Front panel of a hospital robot: it covers the depth camera and carries the power button. Heights are from the floor, distances forward from the body's upright axis.

- It lies on a cylindrical shell of 216 mm radius. Behind the panel this shell is open: 19 degrees either side of the front from 580 to 945 high, 12 from 975 up and 30.5 from 1,037 up. M3 screws: 29.5 degrees either side at 725 high, 24.5 either side at 533.
- Lamp bays open 39 degrees either side of the front.
- The camera's face is 227 forward. It looks through a 15 x 80 upright slot centred at 665, framed by a bezel whose spigot is 18 x 83.
- Button: 19 mm body, centred at 912, with a 25 mm flat seal.
- A 3 mm thick nose covers the top. Its outer face slopes from 263 forward at 971 high to 193 forward at 1,092. The stop button behind it needs an opening 64 wide from 1,015 up.

Stray UV-C, peroxide and wiping. 300 a year; no tool above €10,000.

A panel 242 mm wide and 593 mm tall can't have an injection mould for €10,000, so it is thermoformed from ABS with a 3 mm wall, then routed, drilled and painted against the UV.

Its rim lies on the 216 mm shell and takes the four screws. From there the cheeks rise with a 20 degree slope, which releases them from the form, and the outer edges are rounded to 9 mm.

At the rim's long edges the shell lies √(216² - 121²) = 178.9 mm forward. The panel's flat cut stands behind that, at 178, so the rim keeps its 3 mm wall and touches the shell right to its edge. A cut at 181 would thin the rim's outer 3 mm at each side and leave a crevice up to 1.7 mm wide, which a wipe can't reach.

At the camera the face stands 231 mm forward, so its inside clears the camera by 1 mm. Higher up it leans outward, and its top tucks 0.3 mm under the nose.

The face is crowned about an upright line 200 mm behind the axis. At the button that makes a radius of about 444 mm. The 25 mm seal then bridges a bow of only 12.5² / (2 x 444) = 0.18 mm.

The camera opening is 18.4 x 83.4 mm, which leaves 0.2 mm round the bezel's spigot.

The part in CadQuery (millimetres):

```python
"""Grey panel."""

import math
import cadquery as cq

WALL = 3
BODY_R = 216
SHELL_TOP, SHOULDER_Z = 1088, 1104
INNER_R = BODY_R - WALL
NOSE = [(263, 971), (193, 1092, 15), (120, SHOULDER_Z + 0.5)]  # forward, up
STOP_AT = (0, -221, 1043.6)
PANEL_Z, PANEL_HALF, PANEL_CORNER, PANEL_BACK = 486, 121, 100, 178  # the back lies behind the rim's long edges, which meet the shell 178.9 forward
PANEL_CROWN = 200  # the face is swept about an upright this far behind the axis
PANEL_FACE = [(211, 440), (231, 555, 150), (231, 720, 1500), (257, 1100)]  # forward, up
PANEL_RIM, PANEL_SLOPE, PANEL_EDGE = 13, 20, 9
PANEL_ROOM = 0.3  # on its outside, for the formed wall's scatter and the paint
PANEL_SCREWS = [(29.5, 725), (24.5, 533)]  # angle, height
BUTTON_AT, BUTTON_LEAN, BUTTON_HOLE, CAMERA_Z, CAMERA_SLOT = (0, -244.1, 912), 94, 19.2, 665, (15, 80)
BEZEL_SPIGOT = 1.5
CLEAR = {3: 3.4, 4: 4.5, 5: 5.5, 6: 6.6}


def sin(angle):
    return math.sin(math.radians(angle))


def cos(angle):
    return math.cos(math.radians(angle))


def tan(angle):
    return math.tan(math.radians(angle))


def outline(plane, corners):
    """The closed line through these corners on that workplane, rounded where a corner has a radius."""
    points, bends = [cq.Vector(*c[:2]) for c in corners], []
    for before, at, after, corner in zip(points[-1:] + points, points, points[1:] + points[:1], corners):
        if len(corner) > 2:
            radius = corner[2]
            u, v = (before - at).normalized(), (after - at).normalized()
            half = math.degrees(u.getAngle(v)) / 2
            bends.append((at + u * (radius / tan(half)), at + (u + v).normalized() * (radius / sin(half) - radius), at + v * (radius / tan(half))))
        else:
            bends.append((at,))
    line = plane.moveTo(bends[0][0].x, bends[0][0].y)
    for i, bend in enumerate(bends):
        if i:
            line = line.lineTo(bend[0].x, bend[0].y)
        if len(bend) == 3:
            line = line.threePointArc(bend[1], bend[2])
    return line.close()


def inset(corners, by):
    """The open line through these corners, moved to its left."""
    points, moved = [cq.Vector(*c[:2]) for c in corners], []
    ways = [(b - a).normalized() for a, b in zip(points, points[1:])]
    for u, v, at, corner in zip(ways[:1] + ways, ways + ways[-1:], points, corners):
        to = at + cq.Vector(-u.y - v.y, u.x + v.x) * (by / (1 + u.dot(v)))
        moved.append((to.x, to.y, corner[2] - by * math.copysign(1, u.cross(v).z)) if len(corner) > 2 else (to.x, to.y))
    return moved


def run_on(corners, start=0, end=0):
    """The line through these corners, longer at its ends."""
    def beyond(tip, before, more):
        way = (cq.Vector(*tip[:2]) - cq.Vector(*before[:2])).normalized()
        return tip[0] + way.x * more, tip[1] + way.y * more
    return [beyond(corners[0], corners[1], start), *corners[1:-1], beyond(corners[-1], corners[-2], end)]


def under_nose(less):
    """All that lies under the sloping nose, or that far inside it."""
    line = inset(run_on(NOSE, 60, 60), less)
    side = [(-f, *rest) for f, *rest in line] + [(300, line[-1][1]), (300, 0), (-line[0][0], 0)]
    return outline(cq.Workplane("YZ", origin=(-300, 0, 0)), side).extrude(600)


def panel_plan(forward, less):
    """The grey panel's edge from the front, or a line that far inside it, drawn that far forward."""
    half, low, corner = PANEL_HALF - less, PANEL_Z + less, PANEL_CORNER - less
    return outline(
        cq.Workplane("XZ", origin=(0, -forward, 0)),
        [(half, low, corner), (half, 1200), (-half, 1200), (-half, low, corner)],
    )


def panel_crown(less):
    """All that lies behind the grey panel's face, or that far inside it."""
    line = inset([(f + PANEL_CROWN, *rest) for f, *rest in PANEL_FACE], less)
    return (
        outline(cq.Workplane("YZ", origin=(0, PANEL_CROWN, 0)), [(0, line[0][1]), *line, (0, line[-1][1])])
        .revolve(360, (0, 0, 0), (0, 1, 0))
    )


def panel_body(less):
    """The grey panel as a solid: a crowned wedge with sloping cheeks, on its flange."""
    foot = INNER_R * cos(30)
    plans = [
        panel_plan(forward, PANEL_RIM + (forward - foot) * tan(PANEL_SLOPE) + less / cos(PANEL_SLOPE)).val()
        for forward in (150, 270)
    ]
    body = (
        cq.Workplane(obj=cq.Solid.makeLoft(plans, True))
        .intersect(panel_crown(less))
        .edges()
        .filter(
            lambda e: max(v.Y for v in e.Vertices()) < -195
            and min(v.Z for v in e.Vertices()) < 1090
            and all(abs(p.x) > 60 or p.z < 530 for p in e.positions([0, 0.5, 1]))
        )
        .fillet(PANEL_EDGE - less)
        .union(cq.Workplane("XY", origin=(0, 0, 440)).circle(BODY_R + WALL - less).extrude(660))
        .intersect(under_nose(WALL + PANEL_ROOM + less))
    )
    if less < WALL:
        body = (
            body.edges()
            .filter(
                lambda e: NOSE[0][1] < min(v.Z for v in e.Vertices()) < 1080
                and max(v.Y for v in e.Vertices()) < -NOSE[1][0]
            )
            .fillet(WALL - less)
        )
    return body


panel = (
    panel_body(0)
    .cut(panel_body(WALL))
    .intersect(panel_plan(PANEL_BACK, 0).extrude(100))
    .cut(cq.Workplane("XY", origin=(0, 0, SHELL_TOP - 9)).box(600, 600, 100, centered=(True, True, False)))
)

more = BEZEL_SPIGOT + 0.2
panel = panel.cut(
    cq.Workplane("XZ", origin=(0, 0, CAMERA_Z))
    .slot2D(CAMERA_SLOT[1] + 2 * more, CAMERA_SLOT[0] + 2 * more, 90)
    .extrude(300)
)
panel = panel.cut(
    cq.Workplane("XZ", origin=(0, 0, STOP_AT[2] + 16))
    .rect(64, 90)  # under the nose, for the stop button
    .extrude(300)
    .edges("|Y")
    .fillet(8)
)

for angle, z in PANEL_SCREWS:
    for side in (-1, 1):
        panel = panel.cut(
            cq.Workplane("XZ", origin=(0, -(BODY_R + WALL + 1), z))
            .circle(CLEAR[3] / 2)
            .extrude(-6)
            .rotate((0, 0, 0), (0, 0, 1), side * angle)
        )

button_plane = cq.Plane(origin=BUTTON_AT, xDir=(1, 0, 0), normal=(0, -sin(BUTTON_LEAN), cos(BUTTON_LEAN)))
panel = panel.cut(cq.Workplane(button_plane).workplane(offset=1).circle(BUTTON_HOLE / 2).extrude(-6))

result = panel
```
